One finger of a pair of micro-tweezers, fixed under a plate that tilts to close the jaws. The opposite finger is its equal, turned round.

- Datum: the tweezers' middle (x = 0) and the plate's underside (y = 0, up positive).
- The plate is 0.4 mm thick. Its slot is 0.7 mm long in x, centred at x = 1.55, and 0.6 mm wide. The finger is lined up in it before the adhesive sets.
- With the plate level, the gripping face stands at x = 0.35. Its lower edge is at y = −3.4.
- Closing on a 0.05 mm wire tilts the finger by 5.2° about an axis 0.2 mm above the datum, its lower end moving inward.
- It must hold jewels 0.7 mm across and pick a 0.05 mm wire off a flat surface.
- Gripping force: 8 mN.
- It should weigh no more than 4 mg.
- Used in clean laboratory air; ten are needed each year.

Picking up a 0.05 mm wire settles the tip. When the finger tilts 5.2°, the outer end of a flat 0.4 mm sole would drop 0.036 mm below the gripping edge and hold the jaw off the surface. The sole is therefore cut back by 10°, which lifts that end 0.07 mm, and the gripping edge stays lowest.

The jaw is an upright face 0.35 mm high, standing 0.1 mm proud of the blade. The blade tapers from 1.0 mm at the root to 0.4 mm at the tip. The weakest section is the 0.5 mm tenon at the root, where 8 mN makes about 1.6 MPa, so strength is ample.

A tenon 0.5 mm wide passes through the slot and stands 0.2 mm above the plate, where it can be held while the jaws are aligned. The slot leaves it 0.1 mm on each side. The whole outline is one laser cut in 0.4 mm 6061 sheet, then anodised dark.

CAD program (build123d, mm):

```python
"""Finger. Lying flat: x from the tweezers' middle, y up from the platform's underside."""

import math
from build123d import *

WAFER = 0.4
X_PITCH = 3.1
FINGER_L = 3.4  # below the platform
FINGER_ROOT_W, FINGER_TIP_W = 1.0, 0.4
JAW_H, JAW_STEP = 0.35, 0.1
JAW_GAP = 0.7  # with the platform flat
SOLE_RELIEF = 10  # degrees; shutting tilts a finger by 6, so its gripping edge stays lowest and picks up a 0.04 wire
TENON_W, TENON_PROUD = 0.5, 0.2

root, jaw, top = X_PITCH / 2, JAW_GAP / 2, WAFER + TENON_PROUD
heel = FINGER_TIP_W * math.tan(math.radians(SOLE_RELIEF))
with BuildPart() as finger:
    with BuildSketch():
        Polygon(
            (jaw, -FINGER_L), (jaw + FINGER_TIP_W, heel - FINGER_L), (root + FINGER_ROOT_W / 2, 0), (root - FINGER_ROOT_W / 2, 0),
            (jaw + JAW_STEP, JAW_H - FINGER_L), (jaw, JAW_H - FINGER_L), align=None,
        )
        with Locations((root, top / 2)):
            Rectangle(TENON_W, top)
    extrude(amount=WAFER / 2, both=True)

result = finger.part
```
